- One of two brackets under a cart's instrument shelf.
- Rear end: butts on the front face of an upright stainless hanger, 30 mm wide, with its top level with the shelf's underside.
- On that face an M8 bolt head, 14 mm across, is centred 27.3 mm below the shelf, so only 20.3 mm of height is free above it.
- Shelf: 1.2 mm stainless sheet. It begins 8 mm ahead of the hanger's face, and its front lip is 374 mm ahead of that face.
- Load: 125 N per side, from the control case and the operator's hands, centred 203 mm ahead of the hanger.
- Rain and wet hands; no coating is planned on the shelf.
- Needed: 240 a year.

The bolt head sets the height: a 20 mm square tube clears it by 0.3 mm, and the next common size would not fit. The shelf is uncoated stainless, so the arm is 304 too and can be welded to both shelf and hanger. At the hanger, weld only the top and the two sides: a bead underneath would foul the bolt head, and the load presses that edge against the hanger anyway.

With a 1.5 mm wall the section modulus is about 590 mm³. The load makes 125 × 0.203 = 25 N m at the hanger, or 43 MPa, far below yield. A solid bar would add weight for nothing.

I saw it square at both ends, 356 mm long. That carries the sheet almost to its front edge and leaves 18 mm before the lip, enough to push a plastic cap into the open end. The top face is flat and unbroken, so the sheet can be welded to it anywhere.

The model, in CadQuery:

```python
"""Shelf arm. Z runs forward from the hanger's face at Z = 0; X points up, with the shelf's underside at X = 10."""

import cadquery as cq

TUBE_CORNER = 3
WIDTH, HEIGHT, WALL, LENGTH = 20, 20, 1.5, 356

outside = cq.Workplane("XY").rect(WIDTH, HEIGHT).extrude(LENGTH).edges("|Z").fillet(TUBE_CORNER)
inside = (
    cq.Workplane("XY")
    .rect(WIDTH - 2 * WALL, HEIGHT - 2 * WALL)
    .extrude(LENGTH)
    .edges("|Z")
    .fillet(TUBE_CORNER - WALL)
)

result = outside.cut(inside)
```
